- Holds the reading head of a linear scale to a travelling machine column, so that the head follows the column exactly along the scale.
- Datum: the scale's mounting plane, and the line through the head's two M6 threads. The threads are 40 mm apart along the travel, in a face 37 mm out from the plane.
- Column side: the flat underside of a steel plate 38 mm thick, 104 mm above that line. It is square to the scale's plane and can be tapped from 40 mm out.
- Head: 76 mm long, 0.3 kg. Its seals drag a few newtons along the travel, both ways, at up to 100 mm/s.
- The scale's housing runs past behind the bracket and must not be touched. Its front is 37 mm out from the scale's mounting plane, and reaches from 12 to 74 mm above the line of the threads.
- Oil mist. Six a year.

Any give along the travel reads as a position error, so the bracket must be stiff in that one direction. A flat plate bent once does it: both legs lie parallel to the travel, and the seal's drag loads them edgewise over their full 76 width. It also twists the short leg: 5 N at 104 mm is 520 N mm, which moves the head by under 0.01 mm even if the leg twists freely over the 34 mm to its screws.

I take 4.76 mm S235, laser cut, bent to a right angle with an inside radius of one thickness, and blackened. The long leg is 117 and is screwed to the head's face over a 2 mm shim, with two 6.6 holes at 40. The short leg turns outward, away from the scale, and reaches 50 from the head's face. It lies against the plate's underside, with two 9 mm holes for M8, also 40 apart and 36 out from the head's face.

The clearance in both pairs of holes lets the fitter set the head's gap and square it before tightening. The head's face is level with the scale's housing, so a long leg laid straight on the head would rub on the housing. The shim holds it 2 mm off. It is 76 x 20, laser cut from S235 with the same two 6.6 holes, and sits centred on the head's face, so that it stays below the housing. It moves the bracket outward by more than the 0.5 mm that the M8 holes can take up, so these lie 34 from the long leg's back, and the plate's threads are tapped 73 mm out from the scale's plane.

The part in CadQuery (millimetres):

```python
"""X scale bracket.

x runs along the travel, y up, and z out from the scale's mounting plane. The line through the head's threads is at y = -12.
"""

import cadquery as cq

CLEAR = {4: 4.5, 5: 5.5, 6: 6.6, 8: 9, 10: 11, 12: 13.5, 16: 17.5, 20: 22, 24: 26, 30: 33}  # ISO 273
PLATE_5 = 4.76
SCALE_DEEP = 37
SCALE_HEAD = (76, 22)
WAY_LIP = 80
PLAY = 0.05
KEEP_T = 38.1
SHIM = 2  # a loose piece between the head and the long leg, which keeps the leg off the scale's housing
LEG_BACK = SCALE_DEEP + SHIM

SCALE_HEAD_SCREWS = [(-20, 0), (20, 0)]
X_READER_Z = -210  # height of y = 0, from the ways that the column slides on
X_READER_TOP = -WAY_LIP - PLAY - KEEP_T - X_READER_Z
X_READER_SCREWS = [(-20, 0), (20, 0)]

bracket = (
    cq.Workplane("YZ")
    .moveTo(-SCALE_HEAD[1] - 3, LEG_BACK)
    .lineTo(X_READER_TOP - 2 * PLATE_5, LEG_BACK)
    .tangentArcPoint((2 * PLATE_5, 2 * PLATE_5))
    .lineTo(X_READER_TOP, SCALE_DEEP + 50)
    .lineTo(X_READER_TOP - PLATE_5, SCALE_DEEP + 50)
    .lineTo(X_READER_TOP - PLATE_5, LEG_BACK + 2 * PLATE_5)
    .tangentArcPoint((-PLATE_5, -PLATE_5))
    .lineTo(-SCALE_HEAD[1] - 3, LEG_BACK + PLATE_5)
    .close()
    .extrude(SCALE_HEAD[0] / 2, both=True)
)

bracket = (
    bracket
    .copyWorkplane(cq.Workplane("XY", origin=(0, -1 - SCALE_HEAD[1] / 2, LEG_BACK + PLATE_5)))
    .pushPoints(SCALE_HEAD_SCREWS)
    .hole(CLEAR[6], PLATE_5)
    .copyWorkplane(cq.Workplane("XZ", origin=(0, X_READER_TOP - PLATE_5, SCALE_DEEP + 36)))
    .pushPoints(X_READER_SCREWS)
    .hole(CLEAR[8], PLATE_5)
)

result = bracket
```
